This is the lower half of a round table unit that feeds air to an exercise glove. Places are x/y/z in mm from the unit's axis at table level; the hose leaves at −y.

- Upper half: 130 across, meets at z = 18; 2.9 screws from below at ±14/±55.
- Pump: 160 g, 32 x 66, along x at 0/−9.5/24, breathing room air. Its rubber sleeve is screwed down at 5/−31.5/9 and 5/12.5/9.
- Battery: 102 g, 67 x 37, on 0/32/15; its strap is screwed down at ±38/32/35.5.
- Boards: screws at ±31/10/46.4, ±11/−46/46.4 and 45.5/±17/14.6.
- Air valves: M2 screws from below at y = −35, z = 11.5, x = −39, −29, 22, 32.
- Openings centred on z = 18: air socket 11 at −y; charging plug 13.4 x 8 (y −6) and jack 9 (y 7) at +x; switch 19.2 x 12.9 at 160°; lamp 3 at −15.5°.
- Air socket: its collar, 14 square and 2.5 thick from y = −62.1 inward, must not turn when the hose's bayonet is locked.
- Feet: four, 10 across and 2 high, glued on under the floor at 50 from the axis.
- Shocks of 200 g. 20,000 a year.

Nearly everything stands on this shell, so the unit can be piped and tried before it is closed. Injection moulding makes all the posts in one shot; ABS is tough and takes thread-forming screws. The floor is 2.2 mm thick, the side wall 2.0 to 2.2 mm, but 2.4 to 3.6 mm on the switch's flat. At the ends of the switch's opening that would be 3.1 mm, too thick for the clips of a usual rocker switch, so it is hollowed there from inside to 1.2 mm. The hollow is 21.6 mm across, begins 6 mm below the parting and runs right up through the lip, so that nothing overhangs it. The clips reach across the parting, so the upper half's designer is asked for the same hollow, 21.6 mm across and 6 mm up from the parting, with 1.2 mm of wall left.

The openings are notches in the rim, half of each, so they need no slides. Cavity and core shut on each other there, so the outside has 3° of draft for the first 6 mm and 1.5° below. A 1.5 mm lip locates the upper half. Over the round openings it is cut away straight up, 0.1 mm wider than each is at the rim. If it followed their shape, it would lean in over them by 0.2 to 0.3 mm a side, and over the lamp's by 1.2 mm, catch in the mould, and leave only 10.7 mm for the 11 mm air socket to drop through.

At 200 g the battery pushes with 200 N and the pump with 314 N. Ribs that take such loads stand edge-on, 1.8 mm thick, and are rounded into the floor with 1.1 mm. Four cross the battery's bay and carry it; short ones close its ends. Two more stand 1 mm clear of each end of the pump, so it runs on rubber alone and meets them only in a fall.

ABS bears about 70 MPa in bending. At each end of the battery two ribs take 100 N each at 10.8 mm above the floor. If they were 4 mm deep, 1080 N mm on 4.8 mm³ would be 225 MPa; they are 9 mm deep, which gives 44 MPa. The four cross ribs follow the round sides of the cells up to the middle, and go straight up from there. Away from the pump, where they are 3.7 mm deep at the cells' middle, they see about 40 MPa; with a square bay it would be about 116 MPa. Toward the pump they are 5.5 mm deep there and see about 21 MPa.

Four slots of 2 x 20 mm in the floor let the pump breathe.

The model, in CadQuery:

```python
"""Bottom shell."""

import math
import cadquery as cq

DRAFT, CORE_DRAFT = 1, 0.6
SHUT_OFF = 3  # the draft of walls with notches at the rim, where cavity and core shut on each other
CORE_TAPER = math.tan(math.radians(CORE_DRAFT))
SMALL_BOSS = 4.6
SMALL_PILOT = 1.8
SCREW_SEAT = 1.5


def drafted(length, width, depth):
    """A rectangle raised from the XY plane by depth (lowered, if that is negative), with draft."""
    block = cq.Workplane().rect(length, width).extrude(abs(depth), taper=CORE_DRAFT)
    return block if depth > 0 else block.mirror("XY")


def boss(at, z0, z1, d, pilot, depth):
    """A screw boss from its root z0 to its face z1."""
    high = z1 - z0
    post = cq.Solid.makeCone(d / 2 + high * CORE_TAPER, d / 2, high, cq.Vector(*at, z0))
    hole = cq.Solid.makeCone(pilot / 2 - depth * CORE_TAPER, pilot / 2, depth, cq.Vector(*at, z1 - depth))
    return cq.Workplane(obj=post).cut(cq.Workplane(obj=hole))


UNIT_R, UNIT_SPLIT, UNIT_WALL, UNIT_HEEL, UNIT_DRAFT, LIP_H, LIP_PLAY = 65, 18, 2.2, 5, 1.5, 1.5, 0.4
PORT_BAND = 6  # to each side of the parting, the wall has the shut-off's draft so far
FOOT_H = 2
FLOOR = FOOT_H + UNIT_WALL
CASE_SCREW = (2.9, 9.5, 5.5, 2.4)
VALVE_SCREW = (2, 4, 4, 1.6)
BOSS_D = 5.8
PILOT = 2.3
CASE_SCREWS = [(x, y) for x in (-14, 14) for y in (-55, 55)]
VENTS, VENT_SIZE = [(x, -5) for x in (-26, -20, -14, -8)], (2, 20)
PUMP_AT = (0, -9.5, 24)
PUMP_D = 32
PUMP_L = 66
SLEEVE_T = 2
SLEEVE_X = 5
SLEEVE_EARS = 22
EAR_RISE = 3
PUMP_STOP, PUMP_STOPS, PUMP_FLOAT = (18, 1.8, 11.8), (-2.5, 2.5), 1  # length, thickness and top; places across the pump; gap
COIL, COIL_HEAD, COIL_HOLES = (20, 15, 13), (11, 7), 5  # frame; head's diameter and length
CROSS_Y = -35
CROSS_SHOULDER = 4.5
LINK_L = 12.5
SOLENOIDS = {"outlet": (-CROSS_SHOULDER - LINK_L - COIL_HEAD[1] - COIL[0] / 2, CROSS_Y), "inlet": (CROSS_SHOULDER + LINK_L + COIL[0] / 2, CROSS_Y)}
PACK, PACK_AT = (67, 37, 18.5), (0, 32, 15)  # two 18650 cells side by side
PLATE_SCREWS = 38
PAD_SQUEEZED = 2
EAR_SPIGOT = (4.6, 1.7)
RIB_T, PACK_RIB, PACK_PLAY, PACK_CRADLES, PACK_ENDS = 1.4, (5.8, 4, 9, 1.8), 0.2, (-26, -21, 21, 26), (-7, 7)  # depth toward the pump, away from it and at the ends, thickness
RIB_ROOT = UNIT_WALL / 2  # the radius between each rib and the floor
SOCKET_D = 11
SQUARE = 14
CHEEK_L = 3.5
CHEEK_PLAY = 0.1
SWITCH_TURN = 160
SWITCH_PAD = (24, 18, 4)
SWITCH_HOLLOW = (21.6, 6, 1.2)  # width, reach from the parting, and the wall that it leaves for the switch's clips
SWITCH_HOLE, PAD_PROUD = (19.2, 12.9), 0.2
MAIN_Z = 46.4
MAIN_SCREWS = [(-31, 10), (31, 10), (-11, -46), (11, -46)]
POST_PILOT = 16
CHARGER_AT = (47.5, 0, 14.6)
CHARGER_SCREWS = ((-2, -17), (-2, 17))
USB_Y, USB_MOUTH, JACK_Y, JACK_MOUTH = -6, (13.4, 8), 7, 9  # room for a USB-C plug and for a 3.5 mm jack
PIPE_TURN = -15.5
PIPE_D = 3
PIPE_L = 4.5
PIPE_PLAY = 0.1


def turned(body, angle):
    """A body turned about the unit's axis."""
    return body.rotate((0, 0, 0), (0, 0, 1), angle)


def shell_block(inset=0):
    """The shell's outside, or its room."""
    depth = UNIT_SPLIT - FOOT_H - inset
    band = (0,) if inset else (0, PORT_BAND)
    rim = [(UNIT_R - inset - z * math.tan(math.radians(SHUT_OFF)), UNIT_SPLIT - z) for z in band]
    corner = (rim[-1][0] - (depth - band[-1]) * math.tan(math.radians(UNIT_DRAFT)), UNIT_SPLIT - depth)
    return (
        cq.Workplane("XZ")
        .polyline([(0, UNIT_SPLIT), *rim, corner, (0, corner[1])])
        .close()
        .revolve(360, (0, 0, 0), (0, 1, 0))
        .faces("<Z")
        .edges()
        .fillet(UNIT_HEEL - inset)
    )


def shell_outside():
    """The shell's outside with its half of the switch's flat. Across the cut-out the flat has the shut-off's draft; the bezel bears on the lands to each side."""
    wide, high, deep = SWITCH_PAD
    flat = drafted(deep, wide, -high / 2).translate((UNIT_R + PAD_PROUD - deep / 2, 0, UNIT_SPLIT))
    relief = (
        cq.Workplane("YZ")
        .box(SWITCH_HOLE[0], 2 * high, deep, centered=(True, True, False))
        .rotate((0, 0, 0), (0, 1, 0), SHUT_OFF)
        .translate((UNIT_R + PAD_PROUD, 0, UNIT_SPLIT))
    )
    return shell_block().union(turned(flat.cut(relief), SWITCH_TURN))


def cheeks():
    """The two ribs beside the air socket's collar, from the parting to the floor."""
    depth = UNIT_SPLIT - FLOOR + 0.5
    growth = 2 * depth * math.tan(math.radians(DRAFT / 2))
    cheek = (
        cq.Workplane(origin=(0, UNIT_WALL + CHEEK_L / 2 - UNIT_R + 0.3, UNIT_SPLIT))
        .rect(RIB_T, CHEEK_L)
        .workplane(offset=-depth)
        .rect(RIB_T + growth, CHEEK_L + growth)
        .loft()
    )
    return [cheek.translate((side * (SQUARE / 2 + CHEEK_PLAY + RIB_T / 2), 0, 0)) for side in (-1, 1)]


def shell_ports():
    """Notches at the parting for the air socket, the charging plug and its lamp, the jack and the switch."""
    socket = (
        cq.Workplane("XZ", origin=(0, 2 * UNIT_WALL - UNIT_R, UNIT_SPLIT))
        .circle(SOCKET_D / 2 + 0.05)
        .extrude(3 * UNIT_WALL)
    )
    plugs = (
        cq.Workplane("YZ", origin=(UNIT_R - 2.2 * UNIT_WALL, 0, UNIT_SPLIT))
        .moveTo(USB_Y, 0)
        .slot2D(*USB_MOUTH)
        .moveTo(JACK_Y, 0)
        .circle(JACK_MOUTH / 2)
        .extrude(3 * UNIT_WALL)
    )
    wide, high = SWITCH_HOLE[0] / 2, SWITCH_HOLE[1] / 2
    half = [(wide - high * CORE_TAPER, -high), (wide, 0), (wide - high * CORE_TAPER, high)]
    switch = (
        cq.Workplane("YZ", origin=(UNIT_R + PAD_PROUD, 0, UNIT_SPLIT))
        .polyline([*half, *[(-x, -y) for x, y in half]])
        .close()
        .extrude(2 * UNIT_WALL, both=True)
    )
    pipe = (
        cq.Workplane("YZ", origin=(UNIT_R - PIPE_L, 0, UNIT_SPLIT))
        .circle((PIPE_D + PIPE_PLAY) / 2)
        .extrude(PIPE_L + 1)
    )
    return [socket, plugs, turned(switch, SWITCH_TURN), turned(pipe, PIPE_TURN)]


def switch_hollow():
    """Room for the switch's clips behind the ends of its opening, open up through the lip."""
    (wide, reach, wall), deep = SWITCH_HOLLOW, SWITCH_PAD[2]
    hollow = drafted(deep, wide, -LIP_H - reach)
    return turned(hollow.translate((UNIT_R + PAD_PROUD - wall - deep / 2, 0, UNIT_SPLIT + LIP_H)), SWITCH_TURN)


def rib(at, length, z1, turn=0, thickness=RIB_T):
    """A rib, rounded into the patch of floor that it stands on."""
    margin = 2 * RIB_ROOT + 0.2
    x, y = length / 2 + 0.1, thickness / 2 + 0.1
    rooted = (
        cq.Workplane()
        .box(length + margin, thickness + margin, 0.5, centered=(True, True, False))
        .translate((0, 0, -0.5))
        .union(drafted(length, thickness, z1 - FLOOR))
        .edges(cq.selectors.BoxSelector((-x, -y, -0.1), (x, y, 0.1), boundingbox=True))
        .fillet(RIB_ROOT)
    )
    return turned(rooted, turn).translate((*at, FLOOR))


def pack_ribs():
    (x, y, z), (front, back, end, thickness) = PACK_AT, PACK_RIB
    length, width, top = PACK[0] + 2 * PACK_PLAY, PACK[1] + 2 * PACK_PLAY, z + PACK[2] / 2 + 2
    low, high = width / 2, width / 2 + PACK[2] * CORE_TAPER
    bay = (  # round like the cells up to their middle, and straight up from there
        cq.Workplane("YZ", origin=(x, 0, 0))
        .polyline([(y - low, z), (y + low, z), (y + high, z + PACK[2]), (y - high, z + PACK[2])])
        .close()
        .extrude(length / 2, both=True)
        .edges("|X")
        .edges("<Z")
        .fillet(PACK[2] / 2 - 0.25)
    )
    cradles = [rib((x + at, y + (back - front) / 2), width + front + back, top, 90, thickness).cut(bay) for at in PACK_CRADLES]
    return cradles + [rib((x + side * (length + end) / 2, y + at), end, top, 0, thickness) for at in PACK_ENDS for side in (-1, 1)]


def pump_stops():
    (x, y, _), (length, thickness, top) = PUMP_AT, PUMP_STOP
    return [rib((x + side * ((PUMP_L + length) / 2 + PUMP_FLOAT), y + at), length, top, 0, thickness) for at in PUMP_STOPS for side in (-1, 1)]


def screw_wells():
    """Place, top and size of each screw that goes in from under the unit."""
    valves = [(x + hole, y) for x, y in SOLENOIDS.values() for hole in (-COIL_HOLES, COIL_HOLES)]
    return [(at, UNIT_SPLIT, CASE_SCREW) for at in CASE_SCREWS] + [(at, UNIT_SPLIT - COIL[2] / 2, VALVE_SCREW) for at in valves]


def well(at, top, screw, wall=0):
    r = screw[2] / 2 + 0.3 + wall
    z1, high = (top, top - FOOT_H - 1) if wall else (top - SCREW_SEAT, top)
    return cq.Workplane(obj=cq.Solid.makeCone(r + 0.2, r, high, cq.Vector(*at, z1 - high)))


root, (px, py, pz), (bx, by, bz) = FLOOR - 0.5, PUMP_AT, PACK_AT
foot, plate = pz - PUMP_D / 2 - SLEEVE_T, bz + PACK[2] + PAD_SQUEEZED
ears, seat = [(px + SLEEVE_X, py + side * SLEEVE_EARS) for side in (-1, 1)], foot + EAR_RISE
posts = [well(*w, 1.4) for w in screw_wells()]
posts += [boss(at, root, seat + EAR_SPIGOT[1], EAR_SPIGOT[0], PILOT, seat + EAR_SPIGOT[1] - root) for at in ears]  # the washer seats on this, not on the rubber
posts += [boss(at, root, seat, EAR_SPIGOT[0] + 2, PILOT + 1, seat - root) for at in ears]
posts += [boss((bx + side * PLATE_SCREWS, by), root, plate, BOSS_D, PILOT, plate - FLOOR - 8) for side in (-1, 1)]
posts += [boss((CHARGER_AT[0] + x, y), root, CHARGER_AT[2], SMALL_BOSS, SMALL_PILOT, CHARGER_AT[2] - FLOOR - 1) for x, y in CHARGER_SCREWS]
posts += [boss(at, root, MAIN_Z, SMALL_BOSS, SMALL_PILOT, POST_PILOT) for at in MAIN_SCREWS]
posts += [rib((px + SLEEVE_X + x, py), PUMP_D, foot, 90) for x in (-7, 7)]
posts += pump_stops() + pack_ribs() + cheeks()

holes = shell_ports()
for at, top, screw in screw_wells():
    shank = cq.Workplane(origin=(*at, top)).circle(screw[0] / 2 + 0.15).extrude(2 * SCREW_SEAT, both=True)
    holes += [well(at, top, screw), shank]
mouths = [((0, -UNIT_R, UNIT_SPLIT), (SOCKET_D + 0.2, 2 * PIPE_L), 0), ((UNIT_R, USB_Y, UNIT_SPLIT), (2 * PIPE_L, USB_MOUTH[0] + 0.1), 0),
          ((UNIT_R, JACK_Y, UNIT_SPLIT), (2 * PIPE_L, JACK_MOUTH + 0.1), 0), ((UNIT_R, 0, UNIT_SPLIT), (2 * PIPE_L, PIPE_D + PIPE_PLAY + 0.1), PIPE_TURN)]
holes += [turned(cq.Workplane(origin=place).rect(*size).extrude(LIP_H), turn) for place, size, turn in mouths]  # the lip is open straight up over the round openings
holes.append(switch_hollow())
holes.append(cq.Workplane().pushPoints(VENTS).slot2D(VENT_SIZE[1], VENT_SIZE[0], 90).extrude(FLOOR))  # the pump breathes through these

lip = (
    cq.Workplane(origin=(0, 0, UNIT_SPLIT))
    .circle(UNIT_R - (UNIT_WALL + LIP_PLAY) / 2)
    .circle(UNIT_R - UNIT_WALL)
    .extrude(LIP_H)
)
shell = shell_outside().cut(shell_block(UNIT_WALL)).union(lip)
for post in posts:
    shell = shell.union(post)
for hole in holes:
    shell = shell.cut(hole)

result = shell
```
